- Cold end of a sealed gas vessel, about 150 C, 10 bar inside. Heights are from its front face.
- Outer tube 45 × 1, end bored to 43.2, starts at 8. Inner tube 40 × 1, end bored to 38.2, starts at 17.
- Two 3.175 mm gas tubes with 0.7 mm walls end at -2: the outlet on the axis, the inlet 17 mm to the side with a 1.6 mm thick frit behind its end.
- Incoming gas must spread evenly into the gap between the tubes. Outgoing gas leaves the inner tube through a filter disc, 25 × 2, whose far face at 21 carries a pellet bed.
- On the front face: two M4 screws at x = ±4.5, 10 below the axis, hold the vessel. One M4 earth screw sits 10 above it.
- All joints must be gas-tight for good, with no rubber or plastic. 500 a year.

Everything but the inlet and the screw holes is round about one axis, so it is turned from 316L bar. The inlet's stub stands 5 mm proud and 17 mm off that axis, where a lathe tool would cut it away, so the front face is milled round both stubs. Then the part is drilled, tapped and electropolished. Every gas joint is a weld.

Spigots of 43.1 and 38.1 mm centre the two tubes with 0.1 mm of play. Between them the body narrows to a 28 mm neck. The 2.3 mm inlet bore opens into the groove round this neck, so the gas can spread before it enters the 1.5 mm gap.

The filter sits in a 25.2 mm seat over a hollow 20 mm wide and 1.5 deep, which collects gas from most of its face.

The gas tubes enter 3.3 mm sockets in stubs 5 mm across. The stub's 0.85 mm wall is close to the tube's 0.7, so both melt together.

The M4 holes are blind, 10 mm deep, with 7.5 mm of solid metal left below the hollow and about 1.4 mm to the groove beside them.

The part in FreeCAD (millimetres):

```python
"""Base."""

import FreeCAD as App
import Part
from FreeCAD import Vector

M4_CORE = 3.3
GAS_BORE = 2.3
SOCKET_D, SOCKET_L, STUB_D, STUB_L = 3.3, 3, 5, 5  # weld sockets in thin stubs
BASE_T = 8
SPIGOT_L = 2
OUTER_D = 45
OUTER_WALL = 1
INNER_D = 40
INNER_WALL = 1
INNER_Z = 17
SEAT_CUT = 0.2
NECK_D, NECK_TOP, BASE_H, INLET_R = 28, 15, 21, 17
FILTER_D, FILTER_T, PLENUM_D, PLENUM_H = 25, 2, 20, 1.5
FILTER_SEAT, BED_D = FILTER_D + 0.2, INNER_D - 2 * INNER_WALL
FRIT_T = 1.6  # on the floor of the inlet's socket
OUTER_SPIGOT, INNER_SPIGOT = (bore + SEAT_CUT - 0.1 for bore in (OUTER_D - 2 * OUTER_WALL, BED_D))
ANCHOR_SCREWS, BOND_AT, THREAD_L = [(-4.5, -10), (4.5, -10)], (0, 10), 8  # blind, in the solid under the neck


def turned(*profile):
    """A round piece from its half section: (diameter, height) corners."""
    points = [Vector(d / 2, 0, z) for d, z in profile]
    face = Part.Face(Part.makePolygon(points + points[:1]))
    return face.revolve(Vector(0, 0, 0), Vector(0, 0, 1), 360)


def stepped_hole(at, bore_d, depth, socket_d, socket_depth):
    """A hole going up from a point, wider at its mouth."""
    bore = Part.makeCylinder(bore_d / 2, depth, at)
    return bore.fuse(Part.makeCylinder(socket_d / 2, socket_depth, at))


seat = BASE_H - FILTER_T
base = turned((0, 0), (OUTER_D, 0), (OUTER_D, BASE_T), (OUTER_SPIGOT, BASE_T), (OUTER_SPIGOT, BASE_T + SPIGOT_L),
              (NECK_D, BASE_T + SPIGOT_L), (NECK_D, NECK_TOP), (INNER_D, NECK_TOP), (INNER_D, INNER_Z),
              (INNER_SPIGOT, INNER_Z), (INNER_SPIGOT, BASE_H), (FILTER_SEAT, BASE_H), (FILTER_SEAT, seat),
              (PLENUM_D, seat), (PLENUM_D, seat - PLENUM_H), (0, seat - PLENUM_H))
for x, socket, reach in ((0, SOCKET_L, BASE_H), (-INLET_R, SOCKET_L + FRIT_T, NECK_TOP - 1)):  # outlet from under the filter, inlet into the neck's groove
    end = Vector(x, 0, -STUB_L)
    base = base.fuse(Part.makeCylinder(STUB_D / 2, STUB_L, end))
    base = base.cut(stepped_hole(end, GAS_BORE, STUB_L + reach, SOCKET_D, socket))
for x, y in (*ANCHOR_SCREWS, BOND_AT):
    base = base.cut(stepped_hole(Vector(x, y, 0), M4_CORE, THREAD_L + 2, 4, THREAD_L))  # M4

result = base.removeSplitter()
Part.show(result)
```
